- Right wall of the tank room in both panels of an indoor switchgear; 400 a year. Damp air, -5 to 40 °C.
- Datum, in mm: x from the panel's middle, y from the face of its front posts (the doors stand before it), z from the floor.
- Floor, roof and two tank stands meet it at x 395. Their 5.1 holes: y 560 and 1290 at z 26 and 2224; y 485 and 1215 at z 90 and 230.
- The front wall ends at y 450. Two rear covers, one above the other, lie on y 1400, with holes at x 375, z 263, 903, 1347 and 1987.
- Outside stands the next panel (from x 403; M8 bolts at y 1330, z 560 and 2135) or three covers (on M6 standoffs, pressed into 8.7 holes in this wall at y 1330, z 118, 762 and 1550; hooks 20 wide at y 1374, z 659, 1447 and 2235).
- Three 1250 A phases can pass out at z 2010, y 640, 850 and 1060, in insulators of 150.
- The tank, up to x 393, sheds heat through this side.

This wall ties floor, roof and stands together, yet has to let out heat and three phases. It is 2 mm galvanised sheet, laser cut and folded once. The zinc protects it in damp air without painting.

- **Rear flange:** 40 mm wide. It stiffens the free edge and gives the rear covers something to screw into; its 3.8 mm holes are pilots for tapping screws.
- **Busbar opening:** one slot, 590 x 170, for all three phases. Steel closed round a single phase would heat up, while in a common opening the three currents cancel. It clears the insulators by 10 mm.
- **Windows:** two of 760 x 680 with 40 mm corners. They open 1.03 of the wall's 2.14 m², so nearly half the side is free for the tank's heat. A band of 120 mm stays between them.
- **Outside holes:** every wall has those for the next panel and those for the covers, so one piece serves both positions.

CAD program (CadQuery, mm):

```python
"""Right rear wall."""

import cadquery as cq

RIVET_HOLE = 5.1
CLINCH_HOLE = 8.7
PILOT_HOLE = 3.8
FRAME_H = 2250
DEPTH = 1400
SHEET = 2
HALF = 397
FOLD = 40
INSIDE = HALF - SHEET
END_COVERS = [(18, 659), (662, 1447), (1450, 2235)]
END_SCREW_Y = DEPTH - 70
END_SCREW_IN = 100
END_SCREWS = [(END_SCREW_Y, z0 + END_SCREW_IN) for z0, _ in END_COVERS]
END_HOOK_IN = 26
END_HOOK_W = 20
PANEL_BOLTS = [(END_SCREW_Y, z) for z in (560, 2135)]
WALL_WINDOW, WALL_WINDOW_Y, WALL_WINDOW_Z = (760, 680), 905, (720, 1520)  # beside the tank, to let its heat out
REAR_COVER_Z = (583, 1667)
REAR_SCREWS = [(375, z) for z in (-320, 320)]
TANK_Y0 = 450
TANK_Y1 = 1250
TANK_Y = (TANK_Y0 + TANK_Y1) / 2
RING_D = 150
STAND_BOLT_IN = 35
STAND_RIVET_Z = (90, 230)
POLE_PITCH = 210
BUS_Z = 2010

DECK_RIVET_IN, DECK_RIVET_Y = 26, (560, 1290)
WALL_RIVETS = [(y, z) for y in DECK_RIVET_Y for z in (DECK_RIVET_IN, FRAME_H - DECK_RIVET_IN)]
STAND_RIVETS = [(y, z) for y in (TANK_Y0 + STAND_BOLT_IN, TANK_Y1 - STAND_BOLT_IN) for z in STAND_RIVET_Z]

# The folded sheet, with the inside radius equal to its thickness
wall = (
    cq.Workplane("XY")
    .moveTo(HALF, TANK_Y0)
    .lineTo(HALF, DEPTH - 2 * SHEET)
    .tangentArcPoint((HALF - 2 * SHEET, DEPTH), relative=False)
    .lineTo(HALF - FOLD, DEPTH)
    .lineTo(HALF - FOLD, DEPTH - SHEET)
    .lineTo(INSIDE - SHEET, DEPTH - SHEET)
    .tangentArcPoint((INSIDE, DEPTH - 2 * SHEET), relative=False)
    .lineTo(INSIDE, TANK_Y0)
    .close()
    .extrude(FRAME_H)
)

# Rivets, end cover screws and panel bolts
for d, points in ((RIVET_HOLE, WALL_RIVETS + STAND_RIVETS), (CLINCH_HOLE, END_SCREWS), (9, PANEL_BOLTS)):
    wall = wall.cut(cq.Workplane("YZ").pushPoints(points).circle(d / 2).extrude(HALF))

# Slots for the end covers' hooks
hooks = (
    cq.Workplane("YZ", origin=(INSIDE, 0, 0))
    .pushPoints([(DEPTH - END_HOOK_IN, z1 + 7.5) for _, z1 in END_COVERS])
    .rect(END_HOOK_W + 2, 20)
    .extrude(SHEET)
    .edges("|X")
    .fillet(1)
)
wall = wall.cut(hooks)

windows = (
    cq.Workplane("YZ")
    .pushPoints([(WALL_WINDOW_Y, z) for z in WALL_WINDOW_Z])
    .rect(*WALL_WINDOW)
    .extrude(HALF)
    .edges("|X")
    .fillet(40)
)
wall = wall.cut(windows)

# one opening: no steel rings a single phase
bus_opening = (
    cq.Workplane("YZ")
    .center(TANK_Y, BUS_Z)
    .slot2D(2 * POLE_PITCH + RING_D + 20, RING_D + 20)
    .extrude(HALF)
)
wall = wall.cut(bus_opening)

# Rear cover screws in the flange
pilots = (
    cq.Workplane("XZ", origin=(0, DEPTH, 0))
    .pushPoints([(x, z + middle) for x, z in REAR_SCREWS for middle in REAR_COVER_Z])
    .circle(PILOT_HOLE / 2)
    .extrude(SHEET)
)
result = wall.cut(pilots)
```
